If a robot's waist runs past its range, this piece, hung under the turning gear case 180 mm from the vertical axis, meets a fixed iron lug. It screws into an M20 x 1.5 hole, 21 mm deep, in a 38 mm spot face sunk 2 mm. Measured down from that face, the lug starts at 12 mm and the fixed deck stays below 38 mm. A polyurethane buffer, 40 mm outside and 28 mm long, is glued round it, with a bore cut to suit. Peak motor torque of 951 N m pushes with 5.3 kN. An overrun at full speed brings about 130 J, which must not break the lug; the lug can take 15 kN. The yearly need is 400, and a fitter must be able to replace it from outside.

The lug belongs to a large casting, so this small part has to give way first. I turn it from S355, which bends a long way before it breaks. A 36 mm collar, 8 mm thick, seats in the spot face and backs the buffer. Below it a 14 mm pin runs 28 mm through the buffer, whose bore is cut to the same size, and ends at least 2 mm above the deck.

The lug's push centres 24 mm below the seat, 16 mm from the collar. At 5.3 kN a 16 mm pin would see 5,300 × 16 / 402 = 211 MPa and stay straight. At S355's least yield point it would yield fully at 345 × 683 / 16 = 15 kN, the lug's limit. But most bars are stronger, and all harden as they bend: at 630 MPa, the most that S355 may have, its push would reach 630 × 683 / 16 = 27 kN, and the lug could break first. So I make the pin 14 mm, in bar certified at no more than 520 MPa. It sees 5,300 × 16 / 269 = 315 MPa at peak torque, still stays straight, and starts to fold at about 520 × 457 / 16 = 14.9 kN at most. But as it leans, the push moves toward the collar: only 2 mm nearer, it reaches 520 × 457 / 14 = 17 kN, and the lug is still at risk. So before a robot gets such a pin, one in its buffer must take the 130 J in a press, against a block shaped like the lug, and push with less than 15 kN all the way. A bent pin is renewed. The M20 x 1.5 end is 18 mm long. Without an undercut, the thread's run-out would keep the collar off the spot face, so a groove 17.7 mm across and 4 mm wide is turned into its lower end, right above the collar. That leaves 14 mm of thread. Two flats, 32 mm apart on the collar, take a thin spanner, 5 mm thick at most, as only 6 mm is free between the spot face's rim and the buffer.

The part in OpenSCAD (millimetres):

```openscad
// Waist stop, drawn upside down: z = 0 lies on the spot face, and +z points down in the robot.

$fn = 96;
eps = 0.01;

STOP_COLLAR = 8;
STOP_THREAD = 18;
STOP_GROOVE = [17.7, 4];  // across, width; the thread runs out in it, so that the collar seats
// The pin fills the buffer's bore. Its bar is S355 certified at no more than 520 MPa, to spare the lug
WAIST_BUFFER = [14, 40, 28];  // bore, outside, length

thread_d = 20;
collar_d = 36;
collar_flats = 32;
edge = 0.5;  // lead-in chamfer on each square outer corner

// Half section of the turned piece: x is the radius, y is the height.
module waist_stop() {
    thread_r = thread_d / 2;
    groove_r = STOP_GROOVE[0] / 2;
    collar_r = collar_d / 2;
    pin_r = WAIST_BUFFER[0] / 2;
    top = STOP_COLLAR + WAIST_BUFFER[2];

    polygon([
        [0, -STOP_THREAD],
        // thread
        [thread_r - edge, -STOP_THREAD],
        [thread_r, -STOP_THREAD + edge],
        [thread_r, -STOP_GROOVE[1] - edge],
        [thread_r - edge, -STOP_GROOVE[1]],
        // groove
        [groove_r, -STOP_GROOVE[1]],
        [groove_r, 0],
        // collar
        [collar_r - edge, 0],
        [collar_r, edge],
        [collar_r, STOP_COLLAR - edge],
        [collar_r - edge, STOP_COLLAR],
        // pin
        [pin_r, STOP_COLLAR],
        [pin_r, top - edge],
        [pin_r - edge, top],
        [0, top]
    ]);
}

// Mills flats on a round.
module flats(across, z0, z1, count = 6, first = 30) {
    for (i = [0 : count - 1])
        rotate(first + i * 360 / count)
            translate([across / 2, -20, z0 - eps])
                cube([10, 40, z1 - z0 + 2 * eps]);
}

difference() {
    rotate_extrude() waist_stop();
    flats(collar_flats, 0, STOP_COLLAR, 2, 0);
}
```
